- A tool length sensor stands on an earthed aluminium support and must be insulated from it. An M3 screw pulls the sensor down through the support.
- Support: 15 mm thick at this place, with a 6.00 mm hole. One bush enters from each end; both are the same.
- Above: the sensor's metal foot, 15 mm across, rests on the upper bush.
- Below: a steel washer, 9 mm across, bears on the lower one.
- Neither foot, screw nor washer may touch the aluminium. The signal is 5 V.
- The bushes must stay in place when the screw is out.
- Load: the pull of one M3 screw, tightened dry to 0.4 N m, and light taps of a tool tip. Dry ceramic dust, up to 40 °C.
- Two per machine, 2,000 a year.

The bush must insulate, grip its hole and carry a screw's pull. Acetal does all three and turns cleanly from rod. At 2,000 a year this avoids paying for a mould.

- The sleeve is 6.04 mm across, a light press in the 6.00 mm hole. A 1 mm taper at its end starts it.
- It is 7 mm long. Two of them leave 1 mm free in the 15 mm hole, so both rims seat.
- The bore is 3.2 mm, which passes the M3 screw. In the free gap the screw still has about 1.4 mm of air to the aluminium.
- The rim is 11 mm across and 1 mm thick. It reaches 1 mm beyond the 9 mm washer and holds the sensor's foot 1 mm above the support.
- At 0.4 N m the screw pulls with about 0.4 / (0.2 x 0.003) = 670 N. The lower rim carries this between the 9 mm washer and the edge of the 6 mm hole, on 35 mm²: 19 MPa, where acetal yields at about 65 MPa. The 1.2 N m usual for an M3 screw would make it 57 MPa, and the rim would creep, so the screw must stay at 0.4 N m.

CAD program (CadQuery, mm):

```python
"""Sensor bush."""

import cadquery as cq

PRESS = 0.02
BUSH_D, BUSH_BORE, BUSH_L, BUSH_RIM, BUSH_T = 6, 3.2, 7, 11, 1  # one from above and one from below
LEAD = 0.5  # taken off the sleeve's diameter at its end, over 1 mm of length


def turned(profile):
    """A body of revolution about z from its (diameter, z) corners."""
    return (
        cq.Workplane("XZ")
        .polyline([(d / 2, z) for d, z in profile])
        .close()
        .revolve(360, (0, 0), (0, 1))
    )


d = BUSH_D + 2 * PRESS
bush = turned([(BUSH_BORE, -BUSH_L), (d - LEAD, -BUSH_L), (d, 1 - BUSH_L), (d, 0), (BUSH_RIM, 0), (BUSH_RIM, BUSH_T), (BUSH_BORE, BUSH_T)])

result = bush
```
